A strut tensions a crawler's rubber track by pushing on the idler's swinging arm, and a pair of these side pieces carries the push from the strut's end block to the arm's pin. From the pin's axis, the block starts 151 mm back along the strut and is 100 mm long and 30 mm square; the arm between the pair is 25 mm thick, the pin is 20 mm, and hull and frame leave 60 mm across the whole joint. A stone in the track raises the push to 22.7 kN for the pair, the pin is fixed in the arm and turns with it when the track is adjusted, and 160 pieces a year have to work in gritty water.

Each piece carries half the push, 11.35 kN, in compression. Flat plates of 8 mm S355 on both sides of the block make the fork 46 mm wide, inside the 60 mm, and leave 2.5 mm on each side of the arm.

Laser cutting gives the outline and the 20.2 mm pin hole in one go. The eye is 44 mm wide. The pin bears with 11,350 / (20 × 8) = 71 MPa.

The plate tapers to 20 mm at the block, which it overlaps by 60 mm. That leaves 5 mm of the block's face free along each edge at the narrow end for a fillet weld. Where the plate leaves the block it is 27 mm wide and carries 53 MPa. Its eye can slide along the pin, so the plate stands fixed at the block and free at the pin. Over the free 151 mm it would then buckle at about 26 kN, 2.3 times its load, so the pair needs no bridge between the plates.

CAD program (FreeCAD, mm):

```python
"""Yoke. Two of them fork the idler's arm; x runs along the strut from the pin at its far end, and the arm's pin is at x = STRUT_L."""

import math
import FreeCAD as App
import Part
from FreeCAD import Vector

STRUT_ANCHOR = (-490, 322)
STRUT_EYE = (470, 372)
TENSION_FACE = 710
TENSION_BLOCK_L = 100
YOKE_W = 44
YOKE_T = 8
YOKE_LAP = 60
YOKE_PIN = (20, 55)  # captive between hull and frame
STRUT_L = math.dist(STRUT_ANCHOR, STRUT_EYE)

start = TENSION_FACE + TENSION_BLOCK_L - YOKE_LAP
r = YOKE_W / 2
z = -YOKE_T / 2

# the sides aim at (STRUT_L, +-r) and meet the round end just before it
taper = math.atan2(r - 10, STRUT_L - start)
x = STRUT_L - r * math.sin(2 * taper)
y = r * math.cos(2 * taper)

a = Vector(start, -10, z)
b = Vector(x, -y, z)
c = Vector(x, y, z)
d = Vector(start, 10, z)
profile = Part.Wire([
    Part.makeLine(a, b),
    Part.Arc(b, Vector(STRUT_L + r, 0, z), c).toShape(),
    Part.makeLine(c, d),
    Part.makeLine(d, a),
])
yoke = Part.Face(profile).extrude(Vector(0, 0, YOKE_T))
pin_hole = Part.makeCylinder(YOKE_PIN[0] / 2 + 0.1, YOKE_T + 2, Vector(STRUT_L, 0, z - 1))

result = yoke.cut(pin_hole)
Part.show(result)
```
